Distances are in mm outward from the robot's middle plane, along the wheel's axis.

This shaft takes torque from a reducer to a wheel and carries the wheel. The reducer's hollow output has a 14 bore from 113.5 to 135, with a keyway for a 5 × 5 key. Two 6004 bearings (20 × 42 × 12) start at 139 and 163. A seal's lip runs on 20 diameter between 177 and 184. The wheel's hub has a 16 bore from 185 to 203.5, also with a 5 mm keyway, and must be held axially but come off outward. A cover closes the wheel at 223.

Torque is 9.6 N m, with peaks of 27. The wheel's plane is at 196: there it takes 810 N radially from kerbs, and the tyre's foot, 108 from the axis, adds 108 N sideways. It stands outdoors. 240 a year.

The shaft steps down both ways from a 25 mm collar between the bearings, so one bearing goes on from each end against its own shoulder. It is turned from 42CrMo4 and zinc-plated. The 20 mm seats are then plunge-ground to k6 and Ra 0.2 to 0.8 µm, which takes the zinc off them, and are greased against rust: 8 µm of zinc a side would add 16 µm, more than the 13 µm that k6 allows, and would wear off under the seal's lip.

Two milled keyways, 3 deep, take 5 × 5 × 16 keys. The inner one is the weak place in torsion: counting only the 11 mm core, 27 N m gives 103 MPa. At the hub's keyway, with a 13 mm core, the kerb load and the side load together bend it with 810 × 10 + 108 × 108 = 19.8 N m, or 92 MPa. Both are low for this steel.

The hub rests on the shoulder at 185 and is clamped by a washer and an M12 lock nut. The 16 mm seat ends at 203, half a millimetre inside the hub's face, so the nut presses on the hub and not on the seat. A 9.4 mm relief lets the thread run out. The end is at 221.5, which leaves 1.5 mm to the cover.

The model, in build123d:

```python
"""Axle. Its inner end, 114 from the robot's middle plane, is z = 0, and z runs outward."""

from build123d import *

MAIN_BEARING, MAIN_BEARINGS_W = (20, 42, 12), (139, 163)  # 6004
AXLE_W, AXLE_STEP_W, HUB_W, WASHER_W, AXLE_END_W = 114, 135.5, 185, 203.5, 221.5
AXLE_IN_D, AXLE_OUT_D, AXLE_COLLAR, AXLE_THREAD = 14, 16, 25, 12
AXLE_RELIEF = (9.4, WASHER_W - 0.5, WASHER_W + 2.5)  # diameter, from, to
AXLE_KEY, AXLE_KEY_DEEP, AXLE_KEYS_W = (5, 16), 3, (124, 194)  # DIN 6885 A
KEY_FIT = 0.02  # the shafts' keyways are P9


def polygon(corners, plane=Plane.XY):
    """A sketch through corners (u, v); a third number rounds that corner."""
    with BuildSketch(plane) as shape:
        with BuildLine():
            Polyline(*[c[:2] for c in corners], close=True)
        make_face()
        for u, v, r in (c for c in corners if len(c) > 2):
            fillet(shape.vertices().sort_by_distance((u, v, 0))[0], r)
    return shape.sketch


def oval(length, width, plane=Plane.XY, at=(0, 0), turn=0):
    with BuildSketch(plane) as shape:
        with Locations(at):
            SlotOverall(length, width, rotation=turn)
    return shape.sketch


def turned(corners):
    """A solid of revolution about z through corners (r, z)."""
    with BuildPart() as part:
        revolve(polygon(corners, Plane.XZ), Axis.Z)
    return part.part


def outline(steps, start, ends=0.5):
    """(r, z) along a shaft whose steps are (diameter, up to), measured from its start, with both ends chamfered."""
    points, z = [], 0
    for d, w in steps:
        points += [(d / 2, z), (d / 2, w - start)]
        z = w - start
    (r0, _), (r1, z1) = points[0], points[-1]
    return [(r0 - ends, 0), (r0, ends), *points[1:-1], (r1, z1 - ends), (r1 - ends, z1)]


def led_in(points, *corners, by=0.5):
    """The same outline with the corners at these places in it chamfered."""
    out = []
    for k, p in enumerate(points):
        ways = [Vector(points[(k + n) % len(points)]) - Vector(p) for n in (-1, 1)]
        out += [(p[0] + by * w.normalized().X, p[1] + by * w.normalized().Y) for w in ways] if k in corners else [p]
    return out


def key_seat(r, deep, z):
    return Plane((0, r - deep, z), (0, 0, 1), (0, 1, 0))


AXLE_PROFILE = led_in(outline([(AXLE_IN_D, AXLE_STEP_W), (MAIN_BEARING[0], MAIN_BEARINGS_W[0] + MAIN_BEARING[2]), (AXLE_COLLAR, MAIN_BEARINGS_W[1]), (MAIN_BEARING[0], HUB_W),
                               (AXLE_OUT_D - 0.02, AXLE_RELIEF[1]), AXLE_RELIEF[::2], (AXLE_THREAD, AXLE_END_W)], AXLE_W, 1), 3, 8, 10, by=0.5)
AXLE_KEYS = [key_seat(d / 2, AXLE_KEY_DEEP, w - AXLE_W) for d, w in zip((AXLE_IN_D, AXLE_OUT_D), AXLE_KEYS_W)]

with BuildPart() as axle:
    add(turned([(0, 0), *AXLE_PROFILE, (0, AXLE_END_W - AXLE_W)]))
    for seat in AXLE_KEYS:
        extrude(oval(AXLE_KEY[1], AXLE_KEY[0] - KEY_FIT, seat), 2 * AXLE_KEY_DEEP, mode=Mode.SUBTRACT)

result = axle.part
```
